A test bed needs a flat working surface for a hexapod and for other machines of up to 5,000 kg. This is its middle field. Datum: the centre of the round table, on its face; x runs along the bed.

- Neighbouring top plates are welded on at x ±620. Below are ribs at x ±205 and ±620, and walls 1,220 mm apart.
- Outer table pieces, 35 mm thick and flush, rest on its edges from y ±650 to ±720. M12 screws hold them from below at y ±686, x 0, ±264 and ±528.
- Hexapod: twelve M12 on radius 349, three on radius 528, and two 12 mm dowels on a 710 circle at 30 and 210 degrees. Seat flat within 0.2 mm.
- A cable in a 30 mm sleeve comes up at x -305, y 528.
- Other machines have no fixed hole pattern.
- The welded box must fit a machine table 1,500 mm wide and be held down on it from above.
- Two a year.

Flatness decides the process: the plate is flame-cut 40 mm thick from S355, welded into the box, stress-relieved, and then milled down to 35 together with its neighbours. The face stays bare and oiled.

At 1,240 x 1,440 mm it fits the table. Its two 1,240 mm edges, at y ±720, are cut to half thickness over 70 mm, so the outer pieces lie on them flush.

For machines of any pattern there are 105 M12 holes in triangles of 132 mm. The hexapod's screws fall on the same grid. Drilled right through, the twelve at x ±198 would come out on the 15 mm ribs at x ±205 and their welds. So these are blind: tapped 24 mm deep, in core holes of 29 mm. The hexapod uses none of them. Dowel holes are reamed 0.02 mm under 12, so the pins stay in the bed.

Along each lap nine holes carry recesses 8 mm deep. They take the heads of the screws that hold the box during milling. In recesses of 5 mm an ordinary M12 cap head, 12 mm high, would stand over 6 mm out of the lap, in the cutter's way. The screws therefore have low heads of 7 mm, which lie at least 1 mm under the lap. The neighbouring top plates have one such recess on each lap, at x ±660; their designer is asked to make these 8 mm deep too.

Ribs stand 410 to 415 mm apart. A quarter of 5,000 kg midway between two of them bends a strip as wide as the span, held fast at both ribs, by about 0.015 mm.

The model, in build123d:

```python
"""Bed top middle. The origin lies on the underside, below the centre of the round table; the face is at z = 35."""

import math
from build123d import *

PITCH = {3: 0.5, 4: 0.7, 5: 0.8, 6: 1, 8: 1.25, 10: 1.5, 12: 1.75, 16: 2, 20: 2.5, 24: 3}
CORE = {3: 2.5, 4: 3.3, 5: 4.2, 6: 5, 8: 6.8, 10: 8.5, 12: 10.2, 16: 14, 20: 17.5, 24: 21}
CLEAR = {3: 3.4, 4: 4.5, 5: 5.5, 6: 6.6, 8: 9, 10: 11, 12: 13.5, 16: 17.5, 20: 22, 24: 25}
COUNTERBORE = {4: 8, 6: 11, 12: 20, 16: 26, 20: 33}
DRILL_POINT = 0.3  # length of a drill's point, over its diameter
DOWEL_TIGHT = 0.02
SEAT_SINK = 3
RUN_OUT = 3  # pitches of core hole under a blind thread


def polar(radius, angle):
    return radius * math.cos(math.radians(angle)), radius * math.sin(math.radians(angle))


def bolt_circle(diameter, count, start=0):
    return [polar(diameter / 2, start + 360 * k / count) for k in range(count)]


COLUMN_X = 1865
POST_W = 200
PAD_T = 15
BLOCK_H = 60
PAD_X = -POST_W / 2 - PAD_T
CARRIAGE_X = PAD_X - BLOCK_H + SEAT_SINK  # its back
PLATE_T = 40
RING_H = 56
RING_Z = PLATE_T - SEAT_SINK
DISC_T = 27
DISC_Z = RING_Z + RING_H
COUPLING_T = 95
COUPLING_GAP = 8
COUPLING_Z = DISC_Z + DISC_T + COUPLING_GAP
CHEEK_T = 50
END_T = 37
PLATE_X = COLUMN_X + CARRIAGE_X  # outer faces, from the middle of the stand
CHEEK_X = PLATE_X - COUPLING_Z - COUPLING_T
BED_X = CHEEK_X - CHEEK_T - END_T
BED_W = 1250
BED_FACE = 30
BED_TOP_T = 35
BED_UNDER = BED_FACE - BED_TOP_T
TABLE_X = 95
TABLE_D = 2070
TABLE_BLEND = 150
TABLE_SEAM = 620  # top, walls and floor are welded from plates that fit the cutting table
LAP_FROM = 650
LAP_TO = 720
LAP_T = BED_TOP_T / 2
LAP_SINK = 8  # recesses in the top's laps take the low heads, 7 high, of the screws that hold the box for milling
EDGE_ROW = range(-575, 576, 230)
EDGE_THREAD = 35
EDGE_TOP_SCREWS, EDGE_DOWELS = ([(y, BED_FACE - BED_TOP_T / 2) for y in row] for row in (EDGE_ROW, (-460, 460)))
GRID, GRID_R = 132, 960  # M12 holes in triangles
GRID_HOLES = [p for j in range(-8, 9) for i in range(-8, 9) if math.hypot(*(p := (GRID * (i + j % 2 / 2), GRID * j * math.sqrt(3) / 2))) < GRID_R]
GRID_HOLES += [(x - TABLE_X, y) for x in (-1095, 1095) for y in range(-500, 501, 200)]
LAP_HOLES = [(x, y) for x, y in GRID_HOLES if LAP_FROM < abs(y) < LAP_TO]
RIB_X, RIB_REACH, RIB_THREAD = 205, 20, 24  # M12 holes so near the middle of a rib are blind, and tapped so deep
BED_CABLE, BED_CABLE_D = polar(610, 120), 30
BASE_RING_R = 355
DOWEL_TURN = 30
BASE_DOWELS = bolt_circle(2 * BASE_RING_R, 2, DOWEL_TURN)
DOWEL_D = 12
DOWEL_L = 40
DOWEL_IN = 18
DOWEL_OUT = DOWEL_L - DOWEL_IN
UP = (Align.CENTER, Align.CENTER, Align.MIN)


def half_section(points):
    """A turned piece's half section, as (diameter, z). A point with a third number is reached over a ball, whose centre lies at that z."""
    with BuildSketch(Plane.XZ) as sketch:
        with BuildLine():
            for (d0, z0, *_), (d1, z1, *centre) in zip(points, [*points[1:], points[0]]):
                start, end = Vector(d0 / 2, z0), Vector(d1 / 2, z1)
                if centre:
                    middle = Vector(0, centre[0])
                    ThreePointArc(start, middle + (start + end - middle * 2).normalized() * (end - middle).length, end)
                else:
                    Line(start, end)
        make_face()
    return sketch.sketch


def rounds(d, z0, z1, points=((0, 0),), plane=Plane.XY, mode=Mode.ADD):
    """Round bosses from z0 to z1 on a plane."""
    with Locations(*[plane.location * Pos(x, y, min(z0, z1)) for x, y in points]):
        Cylinder(d / 2, abs(z1 - z0), align=UP, mode=mode)


def holes(d, z0, z1, points=((0, 0),), plane=Plane.XY):
    rounds(d, z0, z1, points, plane, Mode.SUBTRACT)


def block(x0, x1, y0, y1, z0, z1, mode=Mode.ADD):
    with Locations(((x0 + x1) / 2, (y0 + y1) / 2, (z0 + z1) / 2)):
        Box(abs(x1 - x0), abs(y1 - y0), abs(z1 - z0), mode=mode)


def blind_threads(size, depth, points, plane):
    """Tapped holes that go into a face, with the core hole under them."""
    holes(size, -depth, 0, points, plane)
    holes(CORE[size], -depth - RUN_OUT * PITCH[size], 0, points, plane)


def bored(profile, points=((0, 0),)):
    """Bores of a stepped profile, as (diameter, z)."""
    with BuildPart(mode=Mode.PRIVATE) as bore:
        revolve(half_section([(0, profile[0][1]), *profile] + [(0, profile[-1][1])] * (profile[-1][0] > 0)), Axis.Z)
    with Locations(*points):
        add(bore.part, mode=Mode.SUBTRACT)


def reamer_pilot(d):
    """The stock drill that goes ahead of a reamer."""
    return round(2 * d) / 2 - (0.2 if d < 13 else 0.5)


def dowel_bore(d, face, inward, depth):
    """A blind reamed hole that ends in its drill's point; as (diameter, z)."""
    drill = reamer_pilot(d)
    return [(size, face + inward * z) for size, z in ((d, 0), (d, depth), (drill, depth), (0, depth + DRILL_POINT * drill))]


BED_MIDDLE = (-TABLE_SEAM, TABLE_SEAM)


def bed_holes(span, points=GRID_HOLES, reach=LAP_FROM):
    return [(x, y) for x, y in points if span[0] < x < span[1] and abs(y) < reach]


def table_outline(span, y0, y1):
    """A field of the bed's top, about the middle of the round table."""
    with BuildSketch() as outline:
        with Locations((-TABLE_X, 0)):
            Rectangle(2 * (BED_X + SEAT_SINK), BED_W)
        Circle(TABLE_D / 2)
        fillet([v for v in outline.vertices() if abs(v.X) < TABLE_D / 2], TABLE_BLEND)
        with Locations((sum(span) / 2, (y0 + y1) / 2)):
            Rectangle(span[1] - span[0], y1 - y0, mode=Mode.INTERSECT)
    return outline.sketch


def bed_edge(span):
    """The edge that carries an end plate, with (y, z) of the cradle as its points."""
    x = max(span, key=abs)
    return Plane((x, 0, -BED_UNDER), x_dir=(0, x, 0), z_dir=(x, 0, 0))


def bed_top(span):
    """The part of the bed's top between two seams."""
    with BuildPart() as top:
        extrude(table_outline(span, -LAP_TO, LAP_TO), BED_TOP_T)
        for s in (-1, 1):
            block(*span, s * LAP_FROM, s * LAP_TO, LAP_T, BED_TOP_T, Mode.SUBTRACT)
        over_ribs = [(x, y) for x, y in bed_holes(span) if abs(abs(x) - RIB_X) < RIB_REACH]
        holes(12, 0, BED_TOP_T, [p for p in bed_holes(span) if p not in over_ribs])
        holes(CLEAR[12], 0, LAP_T, held := bed_holes(span, LAP_HOLES, LAP_TO))
        bored([(COUNTERBORE[12], LAP_T), (COUNTERBORE[12], LAP_T - LAP_SINK), (0, LAP_T - LAP_SINK - DRILL_POINT * COUNTERBORE[12])], held)
        if span == BED_MIDDLE:
            blind_threads(12, RIB_THREAD, over_ribs, Plane.XY.offset(BED_TOP_T))
            holes(BED_CABLE_D, 0, BED_TOP_T, [BED_CABLE])
            holes(DOWEL_D - DOWEL_TIGHT, 0, BED_TOP_T, BASE_DOWELS)
        else:
            blind_threads(16, EDGE_THREAD, EDGE_TOP_SCREWS, bed_edge(span))
            bored(dowel_bore(DOWEL_D - DOWEL_TIGHT, 0, -1, DOWEL_OUT + 3), [bed_edge(span).location * Pos(p) for p in EDGE_DOWELS])
    return top.part


result = bed_top(BED_MIDDLE)
```
